- Carries a servo motor's rotor and drives a belt pulley or coupling. Positions are from the motor's mounting face, rearward positive.
- Output: 28 j6, from the tip at −60 to a shoulder at −3; M10 centre thread, and a mark for the encoder's zero.
- Front bearing: bore 30, from 9 to 28; pressed on from the front and held against a shoulder.
- Rotor core: steel packs, bore 36, from 46 to 96.8, each with a key 5.9 wide and 2 high in line with the zero mark. A 5 mm balance ring sits at each end. All are pushed on from the rear.
- Rear bearing: bore 25, from 115 to 130.
- Encoder: taper 9.25, 1:10, drawn in by an M4 screw; its wide end at 134.
- Loads: 1,245 N radial at −30, 23.2 Nm at peak, up to 4,000 rpm.
- 5,000 a year.

The order of assembly sets the steps. A 40 mm collar from 28 to 41 is the largest diameter: the front bearing stops on one side of it, and the balance ring and packs on the other. From there the shaft only gets thinner toward each end, so every piece slides freely until it meets the diameter that it is pressed onto.

Bending is greatest at the front bearing: 1,245 N × 48.5 mm = 60 Nm, or 23 MPa in 30 mm. C45 takes that easily, so it needs no alloy steel. It is turned from bar, and the seats are ground.

The bearing seats are 0.012 mm over nominal and the core seat 0.05 over, for press fits. Undercuts 2 mm wide let the grinding wheel run out at both bearing shoulders. The keyway is 6 mm wide, 2.2 deep and open to the rear, so that the packs' keys can enter. It sets their angle, in line with a small dimple in the output end.

CAD program (OpenSCAD, mm):

```openscad
// Shaft.

$fn = 96;
eps = 0.01;

LEAD_IN = 0.5;
FRONT_BORE = 30;
FRONT_W = 19;
FRONT_Z = 9;
REAR_BORE = 25;
REAR_W = 15;
REAR_Z = 115;
SHAFT_D = 28;
SHAFT_TIP = -60;
SHAFT_STEP = -3;
TIP_THREAD = 22;
TIP_CHAMFER = 1;
TIP_SINK = 12.6;
// marks the encoder's zero, in line with the keyway and a pole
DIMPLE_R = 10.5;
DIMPLE_D = 2;
DIMPLE_DEPTH = 0.7;
KEYWAY_W = 6;
KEYWAY_DEPTH = 2.2;
COLLAR_D = 40;
CORE_D = 36;
ABUTMENT_D = 31;
ABUTMENT_Z = 104;
TAIL_D = 22;
SHAFT_END = 134;
JOURNAL_FIT = 0.012;
CORE_FIT = 0.05;
UNDERCUT_W = 2;
UNDERCUT_DEPTH = 0.3;
// encoder seat, taper 1:10
CONE_D = 9.25;
CONE_TAPER = 1 / 10;
CONE_L = 11;
CONE_THREAD = 9;
STACK_Z = 46;
BALANCE_T = 5;
TAP_DRILL = [[4, 3.3], [10, 8.5]];

// How far a slope at this angle rises over a run; here it gives the depth of the 60-degree countersink at the tip from its radius.
function lean(depth, angle) = depth * tan(angle);

// Half a section of a blind tapped hole from z = 0 along +z, the thread at its major diameter.
module tapped_hole(size, thread, drilled) {
    core = lookup(size, TAP_DRILL) / 2;
    polygon([
        [0, -eps], [size / 2, -eps], [size / 2, thread],
        [core, thread], [core, drilled], [0, drilled + 0.6 * core]
    ]);
}

CORE_Z = STACK_Z - BALANCE_T;
// diameter, start, end
SHAFT_STEPS = [
    [SHAFT_D, SHAFT_TIP, SHAFT_STEP],
    [FRONT_BORE + JOURNAL_FIT, SHAFT_STEP, FRONT_Z + FRONT_W],
    [COLLAR_D, FRONT_Z + FRONT_W, CORE_Z],
    [CORE_D + CORE_FIT, CORE_Z, ABUTMENT_Z],
    [ABUTMENT_D, ABUTMENT_Z, REAR_Z],
    [REAR_BORE + JOURNAL_FIT, REAR_Z, REAR_Z + REAR_W + 1],
    [TAIL_D, REAR_Z + REAR_W + 1, SHAFT_END]
];
UNDERCUTS = [[FRONT_BORE, FRONT_Z + FRONT_W - UNDERCUT_W], [REAR_BORE, REAR_Z]];
DIMPLE_AT = [0, DIMPLE_R];
KEYWAY_FLOOR = CORE_D / 2 - KEYWAY_DEPTH;

corners = [
    for (k = [0 : len(SHAFT_STEPS) - 1])
        let (
            r = SHAFT_STEPS[k][0] / 2,
            start = SHAFT_STEPS[k][1],
            end = SHAFT_STEPS[k][2],
            edge = k == 0 ? TIP_CHAMFER : LEAD_IN
        )
        each concat(
            start < CORE_Z ? [[r - edge, start], [r, start + edge]] : [[r, start]],
            end > CORE_Z ? [[r, end - edge], [r - edge, end]] : [[r, end]]
        )
];

// Half a section through the axis, as (radius, z).
module shaft_section() {
    difference() {
        polygon(concat([[0, SHAFT_TIP]], corners, [[0, SHAFT_END]]));

        for (u = UNDERCUTS)
            translate([u[0] / 2 - UNDERCUT_DEPTH, u[1]])
                square([UNDERCUT_DEPTH + 1, UNDERCUT_W]);

        // threaded centre at the tip
        translate([0, SHAFT_TIP])
            tapped_hole(10, TIP_THREAD, TIP_THREAD + 6);
        translate([0, SHAFT_TIP])
            polygon([
                [0, -eps], [TIP_SINK / 2, -eps], [TIP_SINK / 2, 0],
                [0, lean(TIP_SINK / 2, 60)]
            ]);

        // encoder seat and its thread
        polygon([
            [0, SHAFT_END + eps],
            [CONE_D / 2 + 0.3, SHAFT_END + eps],
            [CONE_D / 2 + 0.3, SHAFT_END],
            [(CONE_D - LEAD_IN * CONE_TAPER) / 2, SHAFT_END - LEAD_IN],
            [(CONE_D - CONE_L * CONE_TAPER) / 2, SHAFT_END - CONE_L],
            [0, SHAFT_END - CONE_L]
        ]);
        translate([0, SHAFT_END - CONE_L])
            mirror([0, 1])
                tapped_hole(4, CONE_THREAD, CONE_THREAD + 2);
    }
}

module dimple() {
    translate([DIMPLE_AT[0], DIMPLE_AT[1], SHAFT_TIP])
        rotate_extrude()
            polygon([
                [0, -eps], [DIMPLE_D / 2, -eps],
                [DIMPLE_D / 2, DIMPLE_DEPTH - 0.3 * DIMPLE_D],
                [0, DIMPLE_DEPTH]
            ]);
}

// keyway, open toward the rear
module keyway() {
    hull()
        for (z = [STACK_Z, REAR_Z])
            translate([0, KEYWAY_FLOOR, z])
                rotate([-90, 0, 0])
                    cylinder(d = KEYWAY_W, h = 2 * KEYWAY_DEPTH);
}

difference() {
    rotate_extrude() shaft_section();
    dimple();
    keyway();
}
```
